- Job: the forked link of a small robot arm, turned by a servo horn on one side and steadied by a bearing on the other.
- Datum: pivot axis, and the plane midway between the legs.
- Horn: flat face 26 mm from the mid-plane, 20 mm disc, four M3 on a 14 mm circle and a centre screw.
- Bearing: 8 mm outside diameter, pushed in from outside, on either side; the underside of its 9.5 mm flange is 28.5 mm from the mid-plane.
- Inside the fork a servo carrier sweeps a radius of 42.1 mm about the pivot.
- The closed end bolts to its neighbours with four M3 on a 14 mm circle; screw ends stand up to 4 mm inside. Two links end to end should give about 100 mm between pivots.
- Cable ties need spare holes.
- Horn torque 2.6 N m; tilt in the fork's plane 1.53 N m with the arm level, about 2.6 N m at stall.
- Quantity: 8,000 a year.

A fork with parallel legs is a plain U, and 8,000 a year suit a progressive die. The material is 2 mm 5052-H32, because it folds well.

The legs are 52 mm apart inside, to meet the horn face. Their outer faces are 56 mm apart, which leaves the bearing flange 0.5 mm of play. Both legs have the same 8 mm bore amid the horn's four holes, so either side can take horn or bearing. Both are reamed in line after folding.

The web lies 52 mm from the pivot. Its inside is at 50 mm, and screw ends reach in to 46 mm, still 3.9 mm clear of the carrier. Two links back to back give 104 mm.

The legs are 25 mm wide. Through the holes, 2.6 N m on one leg gives 2,600 / 150 = 17 MPa. Tilt bends it flatwise: with the arm level, at most 1,530 / 14.5 = 106 MPa, about half the yield; at stall, about 180 MPa, close to it. Spare 3.2 mm holes take the ties.

The model, in CadQuery:

```python
"""Long U. Web on z = 0, pivot along x. Either pivot hole takes the idler bearing."""

import cadquery as cq

SHEET = 2
BEND_R = 2
M3_CLEAR = 3.2
HORN_CIRCLE = 14
PATTERN_BORE = 7.6
PATTERN_R = HORN_CIRCLE / 2
CROSS = [(PATTERN_R, 0), (0, PATTERN_R), (-PATTERN_R, 0), (0, -PATTERN_R)]
BEARING_D = 8
U_SPAN, U_W, U_REACH = 56, 25, 52
U_LEG_HOLES = (18.5, 35.5)  # from the pivot
U_WEB_PITCH = 36  # spare holes in the web


def horn_pattern(workplane, bore=PATTERN_BORE):
    """A centre hole amid four holes for the screws of a horn."""
    return workplane.circle(bore / 2).pushPoints(CROSS).circle(M3_CLEAR / 2)


def bent_block(inset):
    """Block with its low ends rounded, inset from the outside of the bent sheet."""
    return (
        cq.Workplane("XY", origin=(0, 0, inset))
        .box(U_SPAN - 2 * inset, U_W, U_REACH - inset, centered=(True, True, False))
        .edges("|Y and <Z")
        .fillet(BEND_R + SHEET - inset)
    )


bracket = bent_block(0).cut(bent_block(SHEET))

for x in (-U_SPAN / 2, U_SPAN / 2 - SHEET):
    bracket = bracket.union(
        cq.Workplane("YZ", origin=(x, 0, U_REACH)).circle(U_W / 2).extrude(SHEET)
    )

leg_holes = (
    horn_pattern(cq.Workplane("YZ", origin=(0, 0, U_REACH)), BEARING_D)
    .pushPoints([(0, -d) for d in U_LEG_HOLES])
    .circle(M3_CLEAR / 2)
    .extrude(U_SPAN, both=True)
)
web_holes = (
    horn_pattern(cq.Workplane("XY"))
    .pushPoints([(-U_WEB_PITCH / 2, 0), (U_WEB_PITCH / 2, 0)])
    .circle(M3_CLEAR / 2)
    .extrude(SHEET)
)

result = bracket.cut(leg_holes).cut(web_holes)
```
